A compound gear is wanted for the middle of a servo's train. It turns on a fixed 1.2 mm pin and stands on a socket 2.5 mm across, whose top is the datum.

Low down, a ten-tooth brass pinion drives it at 4.5:1 (module 0.25, 20°, profile shift +0.6, tip diameter 3.25 mm, exposed from −1.5 to 0.4). High up, it drives a 26-tooth wheel at 2.89:1 (module 0.4, profile shift −0.12, tip diameter 10.8 mm, from 4.45 to 7.2). Both mates turn on one axis, 7.0 mm away. Between them, from 0.4 to 4.45, a 7.0 mm pinion turns on that axis and must be cleared.

The floor is at −1.45, the ceiling at 7.4, and the nearest wall or post is 6.0 mm from the pin. At stall it passes 55 mN·m; free speed is 864 rpm. Greased, reversing, 50,000 a year at a low price.

Two rows of teeth and a long hub in one piece suit moulding, and the price rules out cutting them. Glass-filled nylon takes the load: 55 mN·m at a 1.8 mm radius puts 30 N on the small teeth.

The 45-tooth wheel sits at the bottom with a 1.5 mm face. The nine-tooth pinion is at the top, 4.6 mm across. A 4.8 mm stem joins them and passes the neighbouring pinion with about 1 mm to spare. Being wider than the pinion, it also closes the lower ends of the pinion's teeth.

The wheel hangs below the seat, so its underside is hollowed to 2.9 mm round the socket. The bore above is 1.22 mm and 7.3 mm long. That length keeps the gear upright when the two meshes push at opposite ends. It is sized after moulding.

The part in FreeCAD (millimetres):

```python
"""Second gear. Wheel below, a stem that passes the neighbouring 7.0 mm pinion, pinion on top.

z = 0 is the wheel's underside, so the datum, the socket's top, lies at z = 1.3.
The heights among the constants count from the servo's base, where the datum is at 18.3.
"""

import math
import FreeCAD as App
import Part
from FreeCAD import Vector


class Mesh:
    def __init__(self, module, pinion, wheel, centres, shift, pinion_d, wheel_d, backlash, z0, z1):
        self.module = module
        self.pinion = pinion
        self.wheel = wheel
        self.centres = centres
        self.shift = shift  # the pinion's shift
        self.pinion_d = pinion_d  # tip diameters
        self.wheel_d = wheel_d
        self.backlash = backlash
        self.z0 = z0  # the wheel's faces
        self.z1 = z1


class Pin:
    def __init__(self, d, seat, socket_d, gear_top):
        self.d = d
        self.seat = seat
        self.socket_d = socket_d
        self.gear_top = gear_top


ROOT_R = 0.3  # inside corners of the mouldings
SECOND = Mesh(0.25, 10, 45, 7.0, 0.6, 3.25, 11.75, 0.025, 17.0, 18.5)
THIRD = Mesh(0.4, 9, 26, SECOND.centres, 0.12, 4.6, 10.8, 0.02, 22.75, 25.5)
LAST = Mesh(0.5, 11, 23, 8.8, 0.6, 7.0, 12.45, 0.025, 18.7, 22.55)
PRESSURE_ANGLE, ROOT_CLEARANCE = 20, 0.2  # the clearance in modules
END_PLAY = 0.1
SECOND_PIN = Pin(1.2, 18.3, 2.5, THIRD.z1 + END_PLAY)
PIN_PLAY = 0.02
HUB_PLAY = 0.4
STEM_D = 4.8


def bore(d, mouth, floor, lead):
    """The room of a hole from its mouth to its floor, with a lead-in."""
    cone = Part.makeCone(d / 2 + lead, d / 2, lead, Vector(0, 0, mouth))
    return cone.fuse(Part.makeCylinder(d / 2, floor - mouth - lead, Vector(0, 0, mouth + lead)))


def post(d, foot, tip, draft=1):
    """A round boss, d across at its tip."""
    flare = (tip - foot) * math.tan(math.radians(draft))
    return Part.makeCone(d / 2 + flare, d / 2, tip - foot, Vector(0, 0, foot))


def rings(part, z, within):
    """The round edges at height z whose diameter is under this one."""
    return [
        edge
        for edge in part.Edges
        if isinstance(edge.Curve, Part.Circle)
        and edge.isClosed()
        and abs(edge.CenterOfMass.z - z) < 1e-3
        and 2 * edge.Curve.Radius < within
    ]


def polar(r, angle):
    return Vector(r * math.cos(angle), r * math.sin(angle), 0)


def involute(angle):
    return math.tan(angle) - angle


def teeth(mesh, count, shift, tip_d, mate_d, first):
    """An involute gear outline whose roots are single arcs, tangent to both flanks; its first tooth points at this angle."""
    alpha, pitch, tip = math.radians(PRESSURE_ANGLE), 2 * math.pi / count, tip_d / 2
    base, mate_base = (mesh.module * z / 2 * math.cos(alpha) for z in (count, mesh.pinion + mesh.wheel - count))

    def lean(radius):
        return math.acos(min(base / radius, 1))

    def half(radius):
        thick = math.pi / 2 + 2 * shift * math.tan(alpha) - mesh.backlash / mesh.module / 2
        return thick / count + involute(alpha) - involute(lean(radius))

    def root(radius):
        gap = pitch / 2 - half(radius)
        return radius * (math.cos(gap) - math.sin(gap) * (1 - math.sin(gap + lean(radius))) / math.cos(gap + lean(radius)))

    def side_edge(side):
        curve = Part.BSplineCurve()
        start, end = (polar(1, side * (half(q) - lean(q))) for q in (foot, tip))
        curve.interpolate(Points=[polar(q, side * half(q)) for q in flank], InitialTangent=start, FinalTangent=end)
        return curve.toShape()

    # The flank ends at the mate's deepest contact with the centres at their closest, or lower if the mate's tip needs the room
    action = math.sqrt((mesh.centres - PIN_PLAY) ** 2 - (base + mate_base) ** 2)
    foot = math.hypot(base, max(action - math.sqrt(mate_d**2 / 4 - mate_base**2), 0))
    while root(foot) > mesh.centres - mate_d / 2 - ROOT_CLEARANCE * mesh.module:
        foot -= mesh.module / 100
    flank = [foot + (tip - foot) * k / 7 for k in range(8)]
    tooth = [
        side_edge(-1),
        Part.LineSegment(polar(tip, -half(tip)), polar(tip, half(tip))).toShape(),
        side_edge(1),
        Part.Arc(polar(foot, half(foot)), polar(root(foot), pitch / 2), polar(foot, pitch - half(foot))).toShape(),
    ]
    outline = [
        edge.rotated(Vector(0, 0, 0), Vector(0, 0, 1), first + 360 * k / count)
        for k in range(count)
        for edge in tooth
    ]
    return Part.Face(Part.Wire(outline))


def pinion_teeth(mesh, toward):
    """A tooth points toward the mate."""
    return teeth(mesh, mesh.pinion, mesh.shift, mesh.pinion_d, mesh.wheel_d, toward)


def wheel_teeth(mesh, toward):
    """A gap points toward the mate. The wheel takes the shift that the centres leave."""
    alpha, count = math.radians(PRESSURE_ANGLE), mesh.pinion + mesh.wheel
    working = math.acos(mesh.module * count / 2 * math.cos(alpha) / mesh.centres)
    shift = (involute(working) - involute(alpha)) * count / (2 * math.tan(alpha)) - mesh.shift
    return teeth(mesh, mesh.wheel, shift, mesh.wheel_d, mesh.pinion_d, toward + 180 / mesh.wheel)


face, seat, top = (z - SECOND.z0 for z in (SECOND.z1, SECOND_PIN.seat, SECOND_PIN.gear_top))
gear = wheel_teeth(SECOND, 0).extrude(Vector(0, 0, face))
gear = gear.fuse(post(STEM_D, 0, LAST.z1 - SECOND.z0)).removeSplitter()
gear = gear.makeFillet(ROOT_R, rings(gear, face, STEM_D + 1))
gear = gear.fuse(pinion_teeth(THIRD, 0).extrude(Vector(0, 0, top))).removeSplitter()
gear = gear.cut(post(SECOND_PIN.socket_d + HUB_PLAY, 0, seat))
gear = gear.cut(bore(SECOND_PIN.d + PIN_PLAY, seat, top, 0.15))

result = gear.removeSplitter()
Part.show(result)
```
